Inside a barn robot, the deck's frame rests on four posts, and this member joins two of them and carries the frame's cross beams. From its middle, the posts stand at 120 mm each way: tubes 50.8 mm across, each with an M12 screw that comes down from above. The beams, 44.5 mm wide, cross on top at 250 mm each way and are welded on. The whole robot is lifted by this frame while the posts hold down: the front crossing is pulled up with 1,700 N, and at the rear 1,360 N act 51 mm behind the beam's middle. Each robot has two, so 400 a year are needed, for a damp place.

Lifting bends the bar most at the rear post: 1,360 N × 181 mm makes 246 N m. A flat bar of S235, 63.5 by 19.05 mm, has 50 mm of width left beside a screw hole, and there the stress is 81 MPa. That leaves a factor of about 2.8 to yield.

Flat bar needs only a saw cut and two 13.5 mm holes, and gives the beams a level seat. The holes are drilled after welding, so that they match the posts whatever the heat has done. The bar is wider than the posts, so each tube's end bears fully. At 580 mm long it runs about 18 mm past the beams, which leaves room for a fillet weld on their outer sides. Powder coating follows the welding.

CAD program (CadQuery, mm):

```python
"""Post bar."""

import cadquery as cq

CLEAR = {3: 3.4, 4: 4.5, 5: 5.5, 6: 6.6, 8: 9, 10: 11, 12: 13.5}
BAR_W, BAR_T, BAR_L = 63.5, 19.05, 580  # post bars
POST_Y = 120

result = (
    cq.Workplane("XY")
    .box(BAR_W, BAR_L, BAR_T, centered=(True, True, False))
    .faces(">Z")
    .workplane(origin=(0, 0, 0))
    .pushPoints([(0, POST_Y), (0, -POST_Y)])
    .hole(CLEAR[12])
)
```
